- Closes the filler neck of a 30 litre spray tank. Opened by a gloved, wet hand at every refill.
- Neck: 84 mm outside, 70 mm bore. Heights count down from its lip; the tank's shoulder begins at 19 mm.
- Its thread is a ridge 2.5 mm high and 1.3 mm wide at the crest, flanks at 30 degrees to each other, 5 mm pitch, two turns, from 13.5 up to 3.5 mm.
- A strainer's rim, 73.4 mm across, lies on the lip and stands 0.8 mm above it.
- The seal is a flat foam ring, 83 x 75 x 3 mm. It must stay in the cap when this is taken off.
- A rubber vent valve snaps into a 6 mm hole in a 2.5 mm wall, with a 16 mm umbrella outside. It limits the tank to 0.05 bar, about 28 N on the cap.
- Crop chemicals and sun. 1,000 a year.

PP stands the chemicals and moulds well. Plain PP goes brittle in the sun, so it must be a black, UV-stabilised grade. The thread is the awkward feature: moulding it would need an unscrewing core, which 1,000 caps a year hardly justify. So the cap is moulded with a plain bore, and the thread is turned afterwards. A relief above the thread gives the tool room to run out.

The bore is 85 mm, 0.5 mm clear of the neck all round, and the groove is 2.5 mm deep to match the ridge. About 2 mm of skirt remains behind it. With only 28 N and the seal's squeeze to hold, that is ample.

Twelve ribs bring the outside to 98 mm and give a wet glove its grip.

Inside the top a low ring, 77 mm across, stretches the 75 mm seal, so the seal stays in the cap without glue. With the seal squeezed by about a third, it ends 0.7 mm above the lip, just outside the strainer's rim. The middle of the top is raised by 2 mm and keeps the 2.5 mm wall that the vent snaps into.

CAD program (build123d, mm):

```python
"""Tank cap, its top upward.

Z counts up from the skirt's lower edge, which lies 17.4 below the neck's lip when the cap is closed.
NECK_THREAD_Z counts up from the tank's shoulder.
"""

from math import radians, tan
from build123d import *

NECK_D = 84
NECK_PITCH = 5
NECK_HEIGHT = 19
THREAD_DEPTH, THREAD_PLAY, NECK_THREAD_Z = 2.5, 0.5, 5.5
THREAD_TURNS, THREAD_ANGLE = 2, 30
CAP_ROOT = 1.5
CAP_RELIEF = (13.5, 17.5)
CAP_D, CAP_HEIGHT, CAP_WALL = 98, 22, 2.5
CAP_RIBS, CAP_VENT_D, CAP_GROOVE = 12, 6, (3, 0.8)
CAP_SEAL = 3
CAP_SPIGOT_D = 77


def both_sides(half):
    """A closed outline, anticlockwise, from its half on +Y, given from the largest X to the smallest."""
    return [*half, *((x, -y) for x, y in reversed(half) if y)]


def oblong(x0, x1, half):
    return both_sides([(x1, half), (x0, half)])


def grown(points, by):
    """An anticlockwise outline with every side moved outward."""
    corners = [Vector(p) for p in points]
    normals = [(b - a).normalized().cross(Vector(0, 0, 1)) for a, b in zip(corners, corners[1:] + corners[:1])]
    moved = [p + (m + n) * (by / (1 + m.dot(n))) for p, m, n in zip(corners, normals[-1:] + normals, normals)]
    return [(p.X, p.Y) for p in moved]


def drafted(points, z0, z1, draft, level=None, grow=0, corner=0):
    """A prism that has this outline at the height `level` and widens upward by the draft."""
    levels = [(z, grow + (z - (z0 if level is None else level)) * tan(radians(draft))) for z in (z0, z1)]
    if not corner:
        low, high = ([(x, y, z) for x, y in grown(points, out)] for z, out in levels)
        sides = [(low[k - 1], low[k], high[k], high[k - 1]) for k in range(len(points))]
        return Solid(Shell([Face(Wire.make_polygon(outline)) for outline in (low[::-1], *sides, high)]))
    with BuildPart() as prism:
        for z, out in levels:
            with BuildSketch(Plane.XY.offset(z)) as section:
                Polygon(*grown(points, out), align=None)
                fillet(section.vertices(), corner + out)
        loft(ruled=True)
    return prism.part


def spun(profile, axis=Axis.Z):
    """A solid of revolution: (radius, z) points about Z, or (x, radius) points about X."""
    with BuildPart() as solid:
        with BuildSketch(Plane.XZ if axis == Axis.Z else Plane.XY):
            Polygon(*profile, align=None)
        revolve(axis=axis)
    return solid.part


def rod(d, start, end, end_d=None):
    """A cylinder or cone between two points."""
    start, end = Vector(start), Vector(end)
    plane, length = Plane(start, z_dir=end - start), (end - start).length
    return Solid.make_cone(d / 2, end_d / 2, length, plane) if end_d and end_d != d else Solid.make_cylinder(d / 2, length, plane)


def block(x0, x1, y0, y1, z0, z1):
    return Solid.make_box(x1 - x0, y1 - y0, z1 - z0, Plane((x0, y0, z0)))


def thread_ridge(root, crest, width, z, turns):
    """A trapezoidal thread about Z, that wide at its crest, from its start at that height on the X axis."""
    sunk = root - 0.5
    foot = width / 2 + (crest - sunk) * tan(radians(THREAD_ANGLE / 2))
    flank = Wire.make_polygon([(sunk, 0, z - foot), (crest, 0, z - width / 2), (crest, 0, z + width / 2), (sunk, 0, z + foot)])
    return Solid.sweep(Face(flank), Edge.make_helix(NECK_PITCH, turns * NECK_PITCH, root, (0, 0, z)), is_frenet=True)


CAP_INSIDE = CAP_HEIGHT - CAP_WALL
CAP_BORE, CAP_LIFT = NECK_D / 2 + THREAD_PLAY, NECK_HEIGHT + 0.7 * CAP_SEAL - CAP_INSIDE
CAP_THREAD_R, CAP_THREAD_Z = CAP_BORE + THREAD_DEPTH, NECK_THREAD_Z - CAP_LIFT + 0.2


def cap_room():
    """The seal is stretched over a low spigot."""
    spigot = [(CAP_SPIGOT_D / 2 - inward, CAP_INSIDE - down) for inward, down in ((0, 0), (0, 1.4), (1.4, 1.4), (2, 0))]
    mouth = [(CAP_THREAD_R + 0.1, 0), (CAP_BORE + 0.2, 1.5)]
    return spun([(0, 0), *mouth, (CAP_BORE, CAP_INSIDE), *spigot, (18, CAP_INSIDE), (17, CAP_INSIDE + 2), (0, CAP_INSIDE + 2)])


def cap_moulding():
    skirt, (width, depth) = CAP_THREAD_R + 2, CAP_GROOVE
    with BuildPart() as cap:
        add(spun([(0, 0), (skirt + 0.2, 0), (skirt - 0.1, CAP_HEIGHT - 1), (skirt - 1.1, CAP_HEIGHT), (20, CAP_HEIGHT), (19, CAP_HEIGHT + 2),
                  (0, CAP_HEIGHT + 2)]))
        with PolarLocations(0, CAP_RIBS):
            add(drafted(oblong(skirt - 1.5, CAP_D / 2, 1.5), 0, CAP_HEIGHT - 2, -1))
        with PolarLocations(0, 2, 90):
            add(block(21, skirt + 1, -width / 2, width / 2, CAP_HEIGHT - depth, CAP_HEIGHT + 1), mode=Mode.SUBTRACT)
        add([cap_room(), rod(CAP_VENT_D, (0, 0, 0), (0, 0, 30))], mode=Mode.SUBTRACT)
    return cap.part


with BuildPart() as cap:
    add(cap_moulding())
    for turn in range(-2, THREAD_TURNS):
        add(thread_ridge(CAP_BORE, CAP_THREAD_R, CAP_ROOT, CAP_THREAD_Z + turn * NECK_PITCH, 1), mode=Mode.SUBTRACT)
    add(thread_ridge(CAP_BORE, CAP_THREAD_R, CAP_ROOT, CAP_THREAD_Z + THREAD_TURNS * NECK_PITCH, 0.25), mode=Mode.SUBTRACT)
    add(rod(2 * CAP_THREAD_R + 0.2, (0, 0, CAP_RELIEF[0]), (0, 0, CAP_RELIEF[1])), mode=Mode.SUBTRACT)

result = cap.part
```
